A clear 8 mm pane, 824 x 472 mm, closes the front of an anaerobic chamber. Your part lies on its outer face and spreads the pull of twenty star knobs along the edge, so that the seal behind is pressed evenly. Users look and work through the middle.

From the pane's centre, the knobs' M5 studs pass at y = ±220 with x = 0, ±131 and ±262, and at x = ±393 with y = 0, ±108 and ±216. The knobs are 25 mm across and bear on a 12 mm shoulder. The seal is 8 mm wide; its inner edge lies at x = ±376 and y = ±202.

Gas pressure pushes the pane out with 392 N at its peak, and the seal adds 374 N. A door beside the pane begins 416 mm from the centre. The front is wiped daily with water, detergent or dilute peroxide. Quantity: 100 a year.

Stiffness between the knobs is what counts: where the frame bows, the seal loses squeeze. The two pushes add up to 766 N over 2,340 mm of seal, 0.33 N/mm on average. On the longest pitch, 131 mm, a 39 x 5 mm aluminium bar (I = 406 mm⁴) bows by 5 x 0.33 x 131⁴ / (384 x 70,000 x 406) = 0.04 mm, even without the pane's help.

So the frame is 5 mm aluminium 5052, laser-cut flat in one piece and powder coated for the daily wiping. It follows the pane's 824 x 472 mm outline, 4 mm clear of the door.

The window is 742 x 394 mm. Its edge reaches 5 mm further in than the seal, so the whole seal is backed by metal. The sides are 41 mm wide and the top and bottom 39 mm, which seats every knob fully on the frame. The twenty holes are 6 mm, giving the M5 studs 0.5 mm a side.

The part in CadQuery (millimetres):

```python
"""Clamp frame."""

import cadquery as cq

SIDES = -1, 1
FRAME = (824, 472)
WINDOW = (742, 394)
FRAME_T = 5
FRAME_R = 12
KNOB_U, KNOB_V, KNOB_PITCH = 393, 220, 108
KNOBS = ([(i * KNOB_U / 3, s * KNOB_V) for i in range(-2, 3) for s in SIDES]
         + [(s * KNOB_U, i * KNOB_PITCH) for i in range(-2, 3) for s in SIDES])
KNOB_HOLE = 6

window = (
    cq.Workplane("XY")
    .rect(*WINDOW)
    .extrude(FRAME_T)
    .edges("|Z")
    .fillet(6)
)

result = (
    cq.Workplane("XY")
    .rect(*FRAME)
    .extrude(FRAME_T)
    .edges("|Z")
    .fillet(FRAME_R)
    .cut(window)
    .pushPoints(KNOBS)
    .circle(KNOB_HOLE / 2)
    .cutThruAll()
)
```
